Two of these face each other across the plane y = 0 and clamp one felt pen on a toy's arm; three arms make 300,000 a year. Origin on the tilt axis, x outward along the arm, mm.
- Tilt end: an M3 bolt along y at x 0. The arm's cheeks leave 1.5 on each side of the plane, and a web stands 6 behind the axis.
- Pen: parallel to z at x 14, hexagonal, 7.5 across flats, 8.13 over corners. It must slide and turn by hand when loosened, and hold 3 N along its length when tight.
- Outer end: an M3 × 8 bolt at x 26.5, with its head (5.6 × 2.4) or nut (5.5 across flats, 2.4 high) sunk. It also carries a 2 thick leg with a round head of radius 5.8, centred on the plane.
- The grip must be recoverable after months of creep.

Grip that can be restored means a part that bends, so each half is a strap. It bears near the tilt bolt, on the pen and on the leg's head, where a heel stands 4.8 mm beyond the outer bolt. Everywhere else it stands clear, so the halves cannot bottom on each other beside the pen. The outer bolt can draw each strap in by 0.4 mm before a pad stops on the leg.

The sleeve's round seat starts 0.25 mm under the barrel's corners, so the pen holds at any turn. Its centre lies just outside the split plane, which leaves no undercut. The wall is about 1.5 mm: thin enough to bend, with small gussets where it meets the flat ends. Flared mouths lead the pen in.

Both halves of a pair are the same ABS moulding, from a two-plate mould. The hexagonal recess takes either head or nut.

The model, in CadQuery:

```python
"""Holder half."""

import math
import cadquery as cq

DRAFT = 1
FINE_DRAFT = 0.6  # the recess for the bolt's head or nut
LEAD_IN = 0.3
EDGE_R = 0.4
BOLT_HOLE_D, RECESS_AF = 3.2, 5.75
GRIP = 2.6  # from the middle of a pivot to the floor of each recess; the bolt's full thread passes its nut
ARM_HALF_W, ARM_BOSS_D = 5.3, 9.4
CHEEK_IN = 1.5
HOLDER_H, SLEEVE_WALL, HOLDER_FACE = 11.6, 1.4, 3.1
PEN_X, PADDLE_X = 14, 26.5
PEN_GRIP = 0.25  # before it is drawn shut, the sleeve is this much under the barrel
TAKE_UP, PAD_D, PAD_H = 0.4, 7, 0.2  # each half can be drawn in this far before its pad stops on the paddle
RELIEF, RELIEF_X = 0.2, 3  # the tongue's inner face falls away from beside the tilt bolt to the sleeve
HEEL_X, HEEL_W, HEEL_L = 4.8, 1.2, 4.4
MOUTH_W, MOUTH_L = 0.65, 2  # the pen's lead-in
PADDLE_T = 2
CHEEK_Y = PADDLE_T / 2 + TAKE_UP + PAD_H
GUSSET, GUSSET_T, GUSSET_Z = 1.3, 0.9, 2.4
BARREL_AF = 7.5
BARREL_CORNER_R = 1.7
BARREL_D = (BARREL_AF - 2 * BARREL_CORNER_R) / math.cos(math.radians(30)) + 2 * BARREL_CORNER_R


def lean(height, angle):
    """How far a drafted wall moves in over its height."""
    return height * math.tan(math.radians(angle))


def outward(x, y):
    """A workplane that faces out from the split, with its own x along z."""
    return cq.Workplane("ZX", origin=(x, y, 0))


def hexagon(across_flats):
    """The corners of a hexagon, the first on the workplane's x."""
    r = across_flats / 2 / math.cos(math.radians(30))
    return [(r * math.cos(math.radians(a)), r * math.sin(math.radians(a))) for a in range(0, 360, 60)]


def nut_recess():
    """The room for a bolt's head or an M3 nut, opening outward, and the hole under it."""
    depth = ARM_HALF_W - GRIP
    room = (
        outward(PADDLE_X, GRIP)
        .polyline(hexagon(RECESS_AF))
        .close()
        .workplane(offset=depth)
        .polyline(hexagon(RECESS_AF + 2 * lean(depth, FINE_DRAFT)))
        .close()
        .loft(ruled=True)
    )
    return room.union(outward(PADDLE_X, 0).circle(BOLT_HOLE_D / 2).extrude(GRIP))


def arm_boss(height, angle):
    """The boss round a cross bolt, standing on the holder's face."""
    root = ARM_BOSS_D / 2
    cone = cq.Solid.makeCone(
        root, root - lean(height, angle), height, cq.Vector(PADDLE_X, HOLDER_FACE, 0), cq.Vector(0, 1, 0)
    )
    return cq.Workplane(obj=cone).faces(">Y").edges().fillet(EDGE_R)


def holder_hollow(reach):
    """The room on a holder half's inner side: the tongue's relief, the pen's seat and the paddle's slot."""
    bore, slot, centre = BARREL_D / 2, CHEEK_Y, -PEN_GRIP / 2
    start = (PEN_X - math.sqrt(bore * bore - (RELIEF - centre) ** 2), RELIEF)
    end = (PEN_X + math.sqrt(bore * bore - (slot - centre) ** 2), slot)
    return (
        cq.Workplane("XY")
        .polyline([end, (PADDLE_X + reach, slot), (PADDLE_X + reach, -reach), (-reach, -reach), (-reach, 0), (RELIEF_X, 0), start])
        .threePointArc((PEN_X, centre + bore), end)
        .close()
        .extrude(reach, both=True)
    )


def sleeve_mouth(reach):
    """The lead-in for the pen at the upper end of the sleeve."""
    bore, z, flare = BARREL_D / 2, HOLDER_H / 2, MOUTH_W / MOUTH_L
    start = z - MOUTH_L - 1
    return (
        cq.Workplane("XZ", origin=(PEN_X, -PEN_GRIP / 2, 0))
        .polyline([(0, start), (bore - flare, start), (bore + MOUTH_W, z), (bore + MOUTH_W, z + reach), (0, z + reach)])
        .close()
        .revolve(360, (0, 0), (0, 1))
    )


def make_holder_half():
    sleeve, face = BARREL_D / 2 + SLEEVE_WALL, HOLDER_FACE

    # Plan: tongue, sleeve and the cheek beside the paddle
    tongue = (
        cq.Workplane("XY", origin=(-HOLDER_H, 0, 0))
        .rect(PEN_X + HOLDER_H, CHEEK_IN, centered=False)
        .extrude(HOLDER_H, both=True)
    )
    cheek = (
        cq.Workplane("XY", origin=(PEN_X, 0, 0))
        .rect(PADDLE_X - PEN_X + HOLDER_H, face, centered=False)
        .extrude(HOLDER_H, both=True)
    )
    corner = (PEN_X + math.sqrt(sleeve**2 - face**2), face, 0)
    half = (
        cq.Workplane("XY", origin=(PEN_X, 0, 0))
        .circle(sleeve)
        .extrude(HOLDER_H, both=True)
        .union(tongue)
        .union(cheek)
        .edges("|Z")
        .edges(cq.selectors.NearestToPointSelector(corner))
        .fillet(1.5)
    )
    for z in (GUSSET_Z, -GUSSET_Z):
        for y, way in ((face, 1), (CHEEK_IN, -1)):
            x = PEN_X + way * math.sqrt(sleeve**2 - y * y)
            top = PEN_X + way * (math.sqrt(sleeve**2 - (y + GUSSET) ** 2) - 0.1)
            rib = [(x + way * (GUSSET + 0.3), y - 0.1), (top, y + GUSSET), (top + way * 0.4, y - 0.1)]
            half = half.union(
                cq.Workplane("XY").workplane(offset=z).polyline(rib).close().extrude(GUSSET_T / 2, both=True)
            )
    mouth = sleeve_mouth(HOLDER_H)
    half = half.cut(holder_hollow(2 * HOLDER_H)).cut(mouth).cut(mouth.mirror("XY"))

    # Side outline, drafted from the split
    half = half.intersect(
        outward(PADDLE_X / 2, 0).slot2D(PADDLE_X + HOLDER_H, HOLDER_H, 90).extrude(HOLDER_H, taper=DRAFT)
    )

    # Lead-in round the tongue's end, for the support's cheeks
    half = half.edges(
        cq.selectors.BoxSelector(
            (-HOLDER_H, CHEEK_IN - 0.01, -HOLDER_H), (PEN_X / 2, CHEEK_IN + 0.01, HOLDER_H)
        )
    ).chamfer(LEAD_IN)

    # Boss with the nut's recess, the stop pad, the heel, and the two bolt holes
    pad = outward(PADDLE_X, CHEEK_Y).circle(PAD_D / 2).extrude(-PAD_H)
    heel = outward(PADDLE_X + HEEL_X, CHEEK_Y).slot2D(HEEL_L, HEEL_W).extrude(PADDLE_T / 2 - CHEEK_Y)
    return (
        half.union(arm_boss(ARM_HALF_W - face, 3))
        .union(pad)
        .union(heel)
        .cut(nut_recess())
        .cut(outward(0, 0).circle(BOLT_HOLE_D / 2).extrude(HOLDER_H / 2, both=True))
    )


result = make_holder_half()
```
